Two small servo motors lie side by side in a robot's forearm, each driving a long toothed belt. Each needs a mount that can slide to tension its belt. That makes 800 a year, and both should be the same.

Put the origin on the motor's shaft, with y along the forearm. The casting has three bosses of 13 mm with M4 threads, at (−32, 13), (−32, −13) and (40, 0). The motor is 40 mm square, with a 30 mm pilot 2.5 high. Two M4 screws hold it, from its own side, at (16.3, −16.3) and (−16.3, 16.3).

The second motor's shaft is 57 mm away along y, and one of the two motors stands 14 mm further out along its shaft than the other, with its mount and bosses. Either mount may slide 2 mm in both directions, and they must never touch.

The belt pulls within 15 degrees of y, with less than 100 N. The space is closed and dry.

Three screws are enough for a pull under 100 N, and three points can't rock on cast bosses. I cut the mount from 4.76 mm steel sheet by laser. That thickness gives the motor's M4 screws nearly seven turns of thread, tapped after cutting.

Width is what the neighbour limits. At 48 mm, the gap along y between the two plates is 9 mm, and still 5 when both slide fully toward each other. So they would clear even at one height, without the 14 mm step between them. In x the plate runs from −40 to 48, which leaves about 6 mm of metal outside the slots. Toward the single screw it narrows to 20 mm.

The slots are 4.5 wide and allow 2 mm each way along y. As the belt lies 15 degrees off, this changes the shaft distance by 1.9 mm. A 30.3 hole centres the motor on its pilot. The plate is the same for both motors, and zinc plating is all the protection it needs in a closed space.

The part in CadQuery (millimetres):

```python
"""Wrist motor plate."""

import cadquery as cq

CLEARANCE = {3: 3.4, 4: 4.5, 5: 5.5, 6: 6.6, 8: 9, 10: 11, 12: 13.5}

# AC servo motor 40 frame
PILOT, PCD, SCREW = 30, 46, 4

SLOT_PLAY = 4
WRIST_PLATE_T, WRIST_PLATE_SLOTS = 4.76, [(-32, -13), (-32, 13), (40, 0)]

plate = (
    cq.Workplane("XY")
    .polyline([(-40, -24), (24, -24), (48, -10), (48, 10), (24, 24), (-40, 24)])
    .close()
    .extrude(WRIST_PLATE_T)
    .edges("|Z")
    .fillet(5)
)

plate = (
    plate.faces(">Z")
    .workplane(origin=(0, 0, 0))
    .hole(PILOT + 0.3)
    .pushPoints(WRIST_PLATE_SLOTS)
    .slot2D(SLOT_PLAY + CLEARANCE[4], CLEARANCE[4], 90)
    .cutThruAll()
    .polarArray(PCD / 2, -45, 360, 2)
    .hole(SCREW)
)

result = plate
```
